A screw in a gear cover preloads a taper bearing; this part passes its push on to the bearing's outer ring.

- Outer ring: Ø47, of a bearing 15 mm wide, pushed along a bore of the same diameter that runs on 9 mm behind it.
- The bearing's inner ring and cage need a free space Ø40 × 3 mm behind the outer ring.
- Screw: M12 × 1.5 on the bearing's axis, with a flat end of Ø8.5.
- With the screw taken out, a dial gauge must reach the end of the shaft.
- Thrust up to 6.8 kN when the drive peaks.
- Gear oil. Two per robot, 2,400 a year.

The push arrives in the middle and has to leave at the rim, so the part is a stiff disc with a hollow face. It is 8 mm thick, which leaves 1 mm behind it for adjustment. A recess of Ø40 × 3 mm keeps it off the turning inner ring and cage; only the ring outside that presses on the outer race. The remaining web is 5 mm.

The outside is Ø46.8, so the disc slides in the bore without tilting far. A 6 mm hole through the centre lets the gauge pin through to the shaft. The screw's flat end still covers the hole and bears on the ring from the hole's chamfer, Ø6.6, to Ø8.5: 6.8 kN on 22.5 mm² is about 300 MPa. Bending decides the steel: as a plate held at its rim, the web sees up to about 2.5 × 6,800 N / (5 mm)² = 680 MPa at the hole, so I turn it from 42CrMo4. That is just over this steel's yield, about 650 MPa when quenched and tempered in a bar of this size, so a disc from such a bar is too weak. It must be quenched and tempered after turning: at 8 mm thick this steel yields at about 900 MPa. The disc must also be tested at peak load.

CAD program (build123d, mm):

```python
"""Slow thrust disc."""

import math
from collections import namedtuple
from build123d import *

WAYS = {"+X": (1, 0, 0), "-X": (-1, 0, 0), "+Y": (0, 1, 0), "-Y": (0, -1, 0), "+Z": (0, 0, 1), "-Z": (0, 0, -1)}
Seat = namedtuple("Seat", "places d depth cored above lead island", defaults=(0, 0, 0.8, 0))
Facing = namedtuple("Facing", "way level circles entry band broken", defaults=(None, False))
Round = namedtuple("Round", "outside bore edge leads", defaults=((), 0.5, (0, 0)))
Groove = namedtuple("Groove", "places d width bore")


def spot(way, level, u, v):
    """The point at level along an axis, and at u, v on the other two."""
    return {"X": (level, u, v), "Y": (u, level, v), "Z": (u, v, level)}[way[1]]


def facing(point, way, across=None):
    return Plane(point, across or ((0, 1, 0) if abs(way[0]) > 0.99 else (1, 0, 0) if abs(way[0]) < 1e-9 else None), way).location


def on(way, level, points=((0, 0),)):
    return [facing(spot(way, level, *p), WAYS[way]) for p in points]


def polar(radius, angle, centre=(0, 0)):
    return centre[0] + radius * math.cos(math.radians(angle)), centre[1] + radius * math.sin(math.radians(angle))


def wraps(circles):
    """For a belt laid anticlockwise round circles: the angles at which it meets and leaves each."""
    leaves = [math.degrees(math.atan2(b[1] - a[1], b[0] - a[0]) - math.acos((a[2] - b[2]) / math.dist(a[:2], b[:2]))) for a, b in zip(circles, circles[1:] + circles[:1])]
    return [(leaves[k - 1], leaves[k - 1] + (leaves[k] - leaves[k - 1]) % 360) for k in range(len(circles))]


def belt(circles, way="+Z", level=0):
    arcs = [[spot(way, level, *polar(c[2], a, c)) for a in (a0, (a0 + a1) / 2, a1)] for c, (a0, a1) in zip(circles, wraps(circles))]
    return Wire([e for arc, after in zip(arcs, arcs[1:] + arcs[:1]) for e in (Edge.make_three_point_arc(*arc), Edge.make_line(arc[2], after[0]))])


def tip(gear):
    return gear.module * (gear.teeth + 2 + 2 * gear.shift)


STOCK = 3  # on cast faces that are machined
EDGE_BREAK = 0.5  # the chamfer on cut edges that a hand meets
LEAD_ANGLE = 25  # of the cone that leads a shaft into its seal, DIN 3760
PITCH = {3: 0.5, 4: 0.7, 6: 1, 8: 1.25, 10: 1.5, 12: 1.75, 16: 2, 24: 3}
FAST_BEARING, SLOW_BEARING = (20, 42, 15), (25, 47, 15)
CAGE_ROOM = {42: (36, 3), 47: (40, 3), 110: (104, 4), 140: (131, 5), 180: (167, 6), 220: (204, 7)}
THRUST_T = 8
THRUST_HOLE = 6
FAST_DISC, SLOW_DISC = (Round([(d - 0.2, 0, THRUST_T)], [(CAGE_ROOM[d][0], 0, CAGE_ROOM[d][1]), (THRUST_HOLE, CAGE_ROOM[d][1], THRUST_T)], 0.3) for _, d, _ in (FAST_BEARING, SLOW_BEARING))


def spun(points, at=Location(), radius=0, corners=()):
    """A solid of revolution from (radius, z) points; the corners named by index are rounded."""
    with BuildPart() as part:
        with BuildSketch(Plane.XZ) as outline:
            Polygon(*points, align=None)
            if corners:
                fillet([v for v in outline.vertices() if any(math.dist((v.X, v.Y), points[k]) < 1e-4 for k in corners)], radius)
        revolve(axis=Axis.Z)
    return part.part.solid().moved(at)


def rod(d, z0, z1, at=Location()):
    return Solid.make_cylinder(d / 2, z1 - z0, Plane.XY.offset(z0)).moved(at)


def contour(steps, edge, sign, leads=(0, 0)):
    """(radius, z) along the outside (sign 1) or the bore (sign -1) of a round piece, its square edges chamfered."""
    points = []
    first, last = [(lead, lead / math.tan(math.radians(LEAD_ANGLE))) if lead else (edge, edge) for lead in leads]
    for k, (d, z0, z1) in enumerate(steps):
        before, after = steps[k - 1] if k else None, steps[k + 1] if k + 1 < len(steps) else None
        low = first if not before else (edge, edge) if before[2] == z0 and sign * (d - before[0]) > 2 * edge else (0, 0)
        high = last if not after else (edge, edge) if after[1] == z1 and sign * (d - after[0]) > 2 * edge else (0, 0)
        points += [(d / 2 - sign * low[0], z0), (d / 2, z0 + low[1])] if low[0] else [(d / 2, z0)]
        points += [(d / 2, z1 - high[1]), (d / 2 - sign * high[0], z1)] if high[0] else [(d / 2, z1)]
    return points


def turned(piece):
    inside = contour(piece.bore, piece.edge, -1) if piece.bore else [(0, piece.outside[0][1]), (0, piece.outside[-1][2])]
    return spun(contour(piece.outside, piece.edge, 1, piece.leads) + inside[::-1])


def pitch_of(holes):
    return holes.pitch or PITCH[holes.d]


def drilled(holes):
    """Diameter and full depth of the drill that opens a hole."""
    d = {"tap": round(holes.d - (holes.pitch or PITCH.get(holes.d, 0)) + 0.001, 1), "clear": holes.d}.get(holes.kind, round(holes.d - (0.2 if holes.d < 13 else 0.5), 1))
    return d, holes.depth + (1 if holes.through else 2 * pitch_of(holes) if holes.kind == "tap" else 1 if holes.kind == "ream" else 0)


def cutters(feature):
    """What a machined feature takes away."""
    if isinstance(feature, Facing):
        way, level, circles = feature[:3]
        if len(circles) == 1:
            return [rod(2 * circles[0][2], 0, STOCK + 1, on(way, level, [circles[0][:2]])[0])]
        return [Solid.extrude(Face(belt(circles, way, level)), Vector(WAYS[way]) * (STOCK + 1))]
    if isinstance(feature, Groove):
        return [rod(feature.d, 0, feature.width, place) for place in feature.places]
    r = feature.d / 2
    if isinstance(feature, Seat):
        lead, core, top = feature.lead, feature.island / 2, feature.above + 0.5
        wall = [(r, -lead), (r + lead + top, top)] if lead and not core else [(r, top)]
        middle = [(core - lead - top, top), (core, -lead)] if core else [(0, top)]
        points = [(core, -feature.depth), (r, -feature.depth), *wall, *middle]
    else:
        d, depth = drilled(feature)
        if feature.through:
            points = [(0, -depth), (r, -depth)]
        else:
            points = [(0, -depth - d / 2 * math.tan(math.radians(31 if feature.kind == "pin" else 20))), (d / 2, -depth)]
            points += [(d / 2, -feature.depth)] * (depth > feature.depth) + [(r, -feature.depth)] * (r > d / 2)
        points += [(r, 0), (feature.sink[0] / 2, 0), (feature.sink[0] / 2, feature.sink[1]), (0, feature.sink[1])] if feature.sink else [(r, 1), (0, 1)]
    tool = spun(points)
    return [tool.moved(place) for place in feature.places]


def faced_rims(piece, cut):
    """The outer wires of the faces that a facing leaves."""
    axis = Axis(spot(cut.way, cut.level, 0, 0), WAYS[cut.way])
    return [face.outer_wire() for face in piece.faces().filter_by(GeomType.PLANE).filter_by(axis).filter_by_position(axis, -0.01, 0.01)]


def machine(*features):
    if features:
        add([tool for feature in features for tool in cutters(feature)], mode=Mode.SUBTRACT)
    for feature in features:
        if isinstance(feature, Facing) and feature.broken:
            chamfer([edge for rim in faced_rims(solid(), feature) for edge in rim.edges()], EDGE_BREAK)


def hollow(*rooms):
    for room in rooms:
        add(room, mode=Mode.SUBTRACT)


def toothed_rim(gear):
    """Involute teeth on a thin rim, one of them on +x; each flank is drawn in arcs."""
    m, count, angle = gear.module, gear.teeth, math.radians(gear.angle)
    base, top = m * count / 2 * math.cos(angle), tip(gear) / 2
    root = top - 2.25 * m
    involute = lambda a: math.tan(a) - a
    half = lambda r: math.degrees((math.pi / 2 + 2 * gear.shift * math.tan(angle) - gear.backlash / m) / count + involute(angle) - involute(math.acos(min(base / r, 1))))
    start = max(base, root)
    arcs = [[start + (top - start) * f for f in arc] for arc in ([(0, 0.12, 0.3), (0.3, 0.65, 1)] if count < 40 else [(0, 0.5, 1)])]
    edges = []
    for k in range(count):
        middle = 360 * k / count
        for side in (-1, 1):
            edges += [Edge.make_three_point_arc(*[polar(r, middle + side * half(r)) for r in arc]) for arc in arcs]
            if root < start:
                edges.append(Edge.make_line(polar(root, middle + side * half(start)), polar(start, middle + side * half(start))))
        edges.append(Edge.make_line(polar(top, middle - half(top)), polar(top, middle + half(top))))
        edges.append(Edge.make_line(polar(root, middle + half(start)), polar(root, middle + 360 / count - half(start))))
    return Solid.extrude(Face(Wire(edges), [Wire.make_circle(root - 2)]), (0, 0, gear.z1 - gear.z0)).moved(Pos(0, 0, gear.z0))


def round_piece(profile, *features, rooms=(), teeth=None):
    with BuildPart() as piece:
        add(turned(profile._replace(outside=[(d - 4.6 * teeth.module if teeth and d == tip(teeth) else d, z0, z1) for d, z0, z1 in profile.outside])))
        machine(*features)
        hollow(*rooms)
        if teeth:
            add(toothed_rim(teeth), clean=False)
    return piece.part


result = round_piece(SLOW_DISC)
```
